We need the pin on which a folding knife's blade turns, 1,000 a year. Put the origin at the middle of the blade's thickness, with z along the pin.

The pin passes through a 2.42 mm thick hardened blade, two brass plates whose inner faces are at z = ±1.25, and two nickel silver bolsters. All the bores are 3.0 mm. Each bolster has a 3.5 mm recess with its floor at z = ±6.55; the bolster's surface is about 0.6 mm above that floor.

The blade swings half a turn, 5,000 times in its life, oiled. A push at its tip loads the pin with up to 1,180 N across its axis. The joint must be permanent, it must not pinch the blade, and it should look at home on an old-style knife.

A plain pin closed at both ends suits the old style and can't unscrew. It has to be soft enough to peen, so I use cold-heading steel C10C. Strength is no problem: 1,180 N in double shear over 6.9 mm² each is 85 MPa.

The shank is 2.97 mm, which gives the blade 0.03 mm to turn in. Drawn wire isn't held that closely, so it is ground centreless from thicker wire and cut to length.

The heads are 3.5 mm across and fill the recesses. They are 1 mm thick with a 0.4 mm rounded rim, and stand about 0.4 mm above the bolsters. They bear on the recess floors, so the hammer's load goes into the bolsters. A shim beside the blade during peening keeps its side play, and is then drawn out.

The part in CadQuery (millimetres):

```python
"""Pivot pin."""

import cadquery as cq

CHANNEL, LINER_T = 2.5, 1
CROWN_H = 5
PIVOT_D, PIVOT_PLAY, PIVOT_HEAD_D, PIVOT_HEAD_T, PIVOT_SEAT_H = 3, 0.03, 3.5, 1, CROWN_H - 0.7

seat = CHANNEL / 2 + LINER_T + PIVOT_SEAT_H
pin = (
    cq.Workplane("XY")
    .circle((PIVOT_D - PIVOT_PLAY) / 2)
    .extrude(seat)
    .faces(">Z")
    .workplane()
    .circle(PIVOT_HEAD_D / 2)
    .extrude(PIVOT_HEAD_T)
    .faces(">Z")
    .edges()
    .fillet(0.4)
    .mirror("XY", union=True)
)

result = pin
```
